A racing quadcopter's camera hangs between two upright side plates that also guard its lens. Both sides use the same piece, so 1,000 are needed a year.

Origin: middle of the foot, on the deck; x aft, y up.
- The deck is 1.5 mm thick, with slots 4.8 x 1.6 mm centred at x = ±7.
- An M2 x 6 screw comes up through the deck at x = 0 into a lock nut, 4 mm across flats and 2.5 mm high.
- The camera pivots on an M2 screw at (-6.3, 14.4) and sweeps a radius of 9.5 mm.
- M2 screws at (13.2, 12.5) and (14.2, 2.2) hold cross members.
- A 1.1 mm antenna wire passes at (11, 19).
- It takes knocks in a tumble, and must be light.

To guard the lens, the plate's edge has to stay outside the camera's sweep. The front edge runs about 1 mm ahead of it at pivot height, and the top reaches 27.6 mm, well above the sweep at 23.9 mm. Six windows then turn the plate into a truss.

It is routed from 1.5 mm phenolic laminate. Two tabs 3.6 mm long locate it in the deck, with round reliefs beside them so that the shoulders seat.

A thread cannot be cut into the edge of such thin sheet. Instead a T slot holds the lock nut: a 4.1 mm wide pocket grips its flats above a 1.5 mm ledge, and the screw passes right through the nut. Small 1 mm drilled corners leave the pocket's walls straight where the nut bears. The thinnest web, about 0.9 mm, lies between the lower cross member's hole and the window above it, and is the likeliest place for a crack.

The screw holes and the antenna's hole are all 2.2 mm. There is also a spare hole and a 2 mm wide slot near the top.

CAD program (build123d, mm):

```python
"""Cage plate."""

from build123d import *

SHEET = 1.5
LEAD_IN = 0.3
CUTTER_R = 0.8  # least inside radius of a routed plate
M2_CLEAR = 2.2
CAGE = [(-16.2, 0, 0), (-17, 18.5, 14), (-8.5, 28.8, 7), (13.2, 21.4, 3), (16.4, 13, 6), (16.4, 0, 0)]
CAGE_WINDOWS = [[(-14.3, 18.8), (-7, 16.8), (-7, 22.6), (-9.8, 24.2)],
                [(-14.8, 17.6), (-9.3, 11.2), (-14.2, 1.2)],
                [(-5.2, 22), (-5.2, 17.8), (0.2, 12), (4.5, 10.6), (8.4, 17)],
                [(-12, 2), (-4.2, 2), (-4.2, 6.2), (2.6, 6.2), (2.6, 9.2), (-8.6, 8.6)],
                [(4.4, 2), (13.4, 2), (4.4, 9.2)],
                [(6.6, 9.6), (14.4, 3.2), (14.4, 8.8), (11, 10), (9.6, 14.4)]]
CAGE_SLOT = ((-1, 23.5), (7, 20.8), 2)
STANDOFF_AT = ((13.2, 12.5), (14.2, 2.2))
SPARE_AT, AERIAL_AT = (-5, 24.6), (11, 19)
CAGE_TAB, CAGE_TAB_PITCH = 3.6, 14  # two tabs enter the top plate
LOCK_AF = 4
LEDGE, POCKET_W, POCKET_H = 1.5, LOCK_AF + 0.1, 3.5  # a T slot at the foot holds a lock nut by its flats
POCKET_RELIEF_D, POCKET_RELIEFS = 1, [(x, LEDGE + 0.47) for x in (1.7, -1.7)]  # small drilled corners leave the walls to the nut
PIVOT_AT = (-6.3, 14.4)
UP = (Align.CENTER, Align.CENTER, Align.MIN)


def rounded_polygon(corners):
    """A face through (x, y, radius) corners."""
    with BuildSketch(mode=Mode.PRIVATE) as outline:
        with BuildLine():
            Polyline(*[c[:2] for c in corners], close=True)
        make_face()
        for x, y, radius in corners:
            if radius:
                fillet(outline.vertices().sort_by_distance((x, y, 0))[0], radius)
    return outline.sketch


def window(points, radius=CUTTER_R):
    return rounded_polygon([(*p, radius) for p in points])


def cage_blank():
    """A cage plate without the reliefs of its nut pocket, drawn flat: x runs aft, y up from the top plate."""
    outline, windows = rounded_polygon(CAGE), [window(w) for w in CAGE_WINDOWS]
    with BuildPart() as plate:
        with BuildSketch():
            add(outline)
            with GridLocations(CAGE_TAB_PITCH, 0, 2, 1):
                RectangleRounded(CAGE_TAB, 2 * SHEET, LEAD_IN)
                with GridLocations(CAGE_TAB + 2 * CUTTER_R, 0, 2, 1):  # reliefs let the shoulders seat
                    Circle(CUTTER_R, mode=Mode.SUBTRACT)
            Rectangle(M2_CLEAR, 2 * LEDGE, mode=Mode.SUBTRACT)
            with Locations((0, LEDGE + POCKET_H / 2)):
                RectangleRounded(POCKET_W, POCKET_H, CUTTER_R, mode=Mode.SUBTRACT)
            add(windows, mode=Mode.SUBTRACT)
            start, end, width = CAGE_SLOT
            SlotCenterPoint((Vector(start) + Vector(end)) / 2, end, width, mode=Mode.SUBTRACT)
            with Locations(*STANDOFF_AT, SPARE_AT, AERIAL_AT, PIVOT_AT):
                Circle(M2_CLEAR / 2, mode=Mode.SUBTRACT)
        extrude(amount=SHEET)
    return plate.part


blank = cage_blank()
with BuildPart() as plate:
    add(blank)
    with Locations(*POCKET_RELIEFS):
        Cylinder(POCKET_RELIEF_D / 2, SHEET, align=UP, mode=Mode.SUBTRACT)

result = plate.part
```
